A switch bracket is clamped to a cylinder's tie rod by a small lever from below; please design that lever. Coordinates are from the cylinder's axis, y across and z up.

The tie rod, 3.5 mm across, has its lowest point at y = −10.25, z = 8.5. The bracket's heel, from y = −19.5 to −18.5, faces down at z = 8.6. Between them the lever lies in a gap 9.2 mm wide. An M3 screw comes down at y = −15.5 and must pull the lever up; it gets 1 N m, about 1.67 kN, and its tip ends at z = 2.

The cylinder's tube, 22 mm outside, passes close by. The bracket tends to swing up round the rod, and the lever should prevent that by using the tube. Keep y above −21. Indoors. 900 a year.

The screw sits between the heel's outer edge, where the lever meets it, and the rod, so the rod gets 1,670 × 4 / 9.25 = 722 N. At the screw hole that bends the lever with 722 × 5.25 = 3,790 N mm. The plate is 8.8 mm wide and 3 thick there; less the hole, its section modulus is 5.8 × 3² / 6 = 8.7 mm³, and the stress is 436 MPa. Mild steel would yield, so I use toughened 42CrMo4.

Below the rod a foot reaches down to z = 2.5. Its face is a cradle of 10.96 mm radius, drawn 0.04 mm inside the tube's surface. The heel is 0.1 mm higher than the rod, so the screw tips the lever by 0.1 in 9.25 mm, and that draws the cradle back by 0.02 mm at its upper edge and 0.06 mm at its tip. Only the upper edge still bears, by less than 0.02 mm, and tolerances can use that up. So the lever must be pushed against the tube while the screw is tightened, for which the screw's 3.4 mm hole in the bracket leaves play; then the bracket can't swing up. A 3 mm radius joins foot and plate.

Outline, step and cradle are milled from below in one set-up; the piece is then faced and tapped M3. Zinc plating keeps rust off.

The model, in build123d:

```python
"""Switch jaw. Drawn about the cylinder's axis."""

import math
from build123d import *

TUBE_OD = 22
TIE_AT, TIE_D = 10.25, 3.5
LUG_Y = -19.5
SCREW_Y = -15.5
SCREW_M = 3
JAW_W, JAW_T, JAW_TOE, JAW_Z = 8.8, 3, -9.5, TIE_AT - TIE_D / 2
FOOT_Y, FOOT_ROOT_R, FOOT_NIP = -12.3, 3, 0.04
FOOT_R, FOOT_Z = TUBE_OD / 2 - FOOT_NIP, JAW_Z - JAW_T - FOOT_ROOT_R
FOOT_TIP, FOOT_TOP = (-math.sqrt(FOOT_R**2 - FOOT_Z**2), FOOT_Z), (JAW_TOE, math.sqrt(FOOT_R**2 - JAW_TOE**2))
DOWN = (Align.CENTER, Align.CENTER, Align.MAX)


def well(d, depth):
    """A flat-bottomed hole down from the current locations."""
    Cylinder(d / 2, depth, align=DOWN, mode=Mode.SUBTRACT)


under, root = JAW_Z - JAW_T, (FOOT_Y - FOOT_ROOT_R, JAW_Z - JAW_T)
with BuildPart() as jaw:
    with BuildSketch(Plane.YZ):
        with BuildLine():
            Polyline(root, (LUG_Y, under), (LUG_Y, JAW_Z), (JAW_TOE, JAW_Z), FOOT_TOP)
            RadiusArc(FOOT_TOP, FOOT_TIP, -FOOT_R)
            Line(FOOT_TIP, (FOOT_Y, FOOT_Z))
            RadiusArc((FOOT_Y, FOOT_Z), root, -FOOT_ROOT_R)
        make_face()
    extrude(amount=JAW_W / 2, both=True)
    with Locations((0, SCREW_Y, JAW_Z)):
        well(SCREW_M, JAW_Z - FOOT_Z)

result = jaw.part
```
